Design the piece that presses the stud seal on a 400 V transformer bushing. It stands outdoors in the rain, with oil at up to 30 kPa beneath the seal.

Take the porcelain's top face, 42 mm across, as zero. A conical seat is sunk 5 mm into it, 34 mm wide at the mouth and 28 mm at the floor. In it lies a rubber ring, 11 x 28 x 8 mm, to be squeezed to 6.2 mm round a 12 mm brass stud. The stud is plain up to 4.8 mm above zero and threaded M12 from there to its end at 51.8 mm. The seal must grip plain rod only.

An M12 brass nut, 18 mm across flats, does the pressing. It has to be able to follow the rubber and the porcelain's scatter by several millimetres. Above it the stud still takes a thin nut, two washers, the customer's cable lug and another nut, 25.8 mm in all with a 4 mm lug. We make 1,600 a year.

The difficulty is the thread. The squeezed seal ends 1.2 mm above the porcelain, safely on plain rod, but the thread starts only 3.6 mm higher. A flat 4 mm washer would leave the nut 0.4 mm of travel before it ran out of thread.

So the cap has a hub. It is 11 mm high overall, which lifts the nut and gives it 7.4 mm of thread to follow the rubber. The terminal hardware above still fits on the stud. The hub is 22 mm across and carries the whole face of the nut.

The disc below is 40 mm across and 4 mm thick. It covers the 34 mm mouth of the seat, so it presses on all of the rubber. Its upper rim has a 2 mm chamfer. The 12.5 mm hole slides freely over the stud.

It is turned from brass, like the stud and nut it touches, so rain sets up no corrosion couple between them.

The model, in FreeCAD:

```python
"""LV cap. Its origin is the face that presses the seal, 1.2 above the porcelain's top face."""

import FreeCAD as App
import Part
from FreeCAD import Vector

EDGE_BREAK = 0.5
STUD_HOLE = 12.5
LV_CAP = (STUD_HOLE, 40, 4)
LV_HUB_D, LV_HUB_H = 22, 11  # the cap's hub leaves the nut 7.4 of thread to follow porcelain and rubber

bore, outside, t = LV_CAP
points = [
    (bore / 2, 0),
    (outside / 2, 0),
    (outside / 2, t / 2),
    (outside / 2 - t / 2, t),
    (LV_HUB_D / 2, t),
    (LV_HUB_D / 2, LV_HUB_H - EDGE_BREAK),
    (LV_HUB_D / 2 - EDGE_BREAK, LV_HUB_H),
    (bore / 2, LV_HUB_H),
]
section = Part.Face(Part.makePolygon([Vector(x, 0, z) for x, z in points + points[:1]]))
cap = section.revolve(Vector(0, 0, 0), Vector(0, 0, 1), 360)

result = cap
Part.show(result)
```
